Two pairs of motor cables leave the top of a robot's hollow waist and part to opposite sides. They must be held there, so that their twisting below does not pull on the motors' plugs.

1. Mounting: two pads on an upright rib, M5 threads, 40 mm apart on a level line. The datum is midway between them, on the pads' face, 2 mm proud of the rib. Past one end, the shoulder's round drum stands out from the rib, as cast: 267 mm across, its axis 170 mm along and 79.6 mm above the datum, with a 5 mm fillet at its foot.
2. Each pair (12 mm and 5 mm cables, 18 mm together) runs level along the rib. Its middle is 34 mm out from the face and 28 mm below the datum.
3. The pairs are held 47 mm to either side of the datum, with ordinary 4.8 mm cable ties.
4. The rib swings with the waist, up to 110°/s.
5. Oily mist, indoors.
6. Yearly need: 400.

The cables hang under something level that is fixed to something upright, so an angle does the job. One piece of 3 mm mild steel, laser cut and bent once, costs less than a welded or cast bracket at this number.

The upright flange is 26 mm high, with two 5.5 mm holes. The leg's underside lies 18 mm below the screws, which leaves 1 mm above an 18 mm bundle at the given height. The leg reaches 45 mm from the pads' face, and the angle is 110 mm long, just enough to surround the tie points with metal. A square upper corner on the flange would pass the fillet at the drum's foot by only 0.9 mm, and a rough casting of this size can be out by more. Both upper corners are therefore rounded to 8 mm, which leaves 3.9 mm.

At each tie point are two slots of 9 × 3 mm, 12 mm apart across the cables. The tie goes up through one and down through the other, so it cannot slide along. The slots keep 3.5 mm from the edges. Tumbling takes off the burrs that would cut a tie, and powder coating follows.

The part in FreeCAD (millimetres):

```python
"""Cable shelf. The waist's and the shoulder's cables are tied under it. The datum is the origin; in place, +y is up and +z points out from the rib."""

import math
import FreeCAD as App
import Part
from FreeCAD import Vector


def pairs(*spots):
    """Each spot and its mirror image."""
    return [(side * u, v) for u, v in spots for side in (1, -1)]


CLEAR = {3: 3.4, 4: 4.5, 5: 5.5, 6: 6.6, 8: 9, 10: 11, 12: 13.5}

TIE_SLOT = 6  # each side of a tie's middle
SHELF_TAPS = pairs((20, 0))
SHEET = 3  # thickness and inside bend radius
SHELF = (110, 8, 18, 45)  # width, flange above and below its screws, reach
SHELF_CORNER = 8  # radius of the flange's upper corners, which keeps them off the shoulder's drum
SHELF_TIES = pairs((47, 34))  # along the shelf and out from the rib


def tie_slots(spots, y, length=9, width=3):
    """A pair of slots at each spot, for a tie round cables that run along x."""
    r = width / 2
    h = length / 2 - r
    slots = []
    for u, v in spots:
        for side in (1, -1):
            z = v + side * TIE_SLOT
            a = Vector(u - h, y, z - r)
            b = Vector(u + h, y, z - r)
            c = Vector(u + h, y, z + r)
            d = Vector(u - h, y, z + r)
            outline = Part.Wire([
                Part.LineSegment(a, b).toShape(),
                Part.Arc(b, Vector(u + h + r, y, z), c).toShape(),
                Part.LineSegment(c, d).toShape(),
                Part.Arc(d, Vector(u - h - r, y, z), a).toShape(),
            ])
            slots.append(Part.Face(outline).extrude(Vector(0, SHEET, 0)))
    return slots


def bracket(sizes, holes):
    """An angle of sheet: its flange lies on z = 0, and its leg stands at the -y edge."""
    width, above, below, reach = sizes
    x = -width / 2
    bend = 2 * SHEET  # outside radius
    cy, cz = bend - below, bend  # centre of the bend
    k = math.sqrt(0.5)

    points = [Vector(x, u, v) for u, v in (
        (cy, 0), (above, 0), (above, SHEET), (cy, SHEET),
        (SHEET - below, cz), (SHEET - below, reach), (-below, reach), (-below, cz))]
    inside = Vector(x, cy - SHEET * k, cz - SHEET * k)
    outside = Vector(x, cy - bend * k, cz - bend * k)
    section = Part.Wire([
        Part.LineSegment(points[0], points[1]).toShape(),
        Part.LineSegment(points[1], points[2]).toShape(),
        Part.LineSegment(points[2], points[3]).toShape(),
        Part.Arc(points[3], inside, points[4]).toShape(),
        Part.LineSegment(points[4], points[5]).toShape(),
        Part.LineSegment(points[5], points[6]).toShape(),
        Part.LineSegment(points[6], points[7]).toShape(),
        Part.Arc(points[7], outside, points[0]).toShape(),
    ])
    part = Part.Face(section).extrude(Vector(width, 0, 0))
    return part.cut([Part.makeCylinder(CLEAR[5] / 2, SHEET + 2, Vector(u, v, -1)) for u, v in holes])


part = bracket(SHELF, SHELF_TAPS)
corners = [e for e in part.Edges
           if abs(e.CenterOfMass.x) > SHELF[0] / 2 - 0.01 and e.CenterOfMass.y > SHELF[1] - 0.01]
part = part.makeFillet(SHELF_CORNER, corners)
part = part.cut(tie_slots(SHELF_TIES, -SHELF[2]))

result = part
Part.show(result)
```
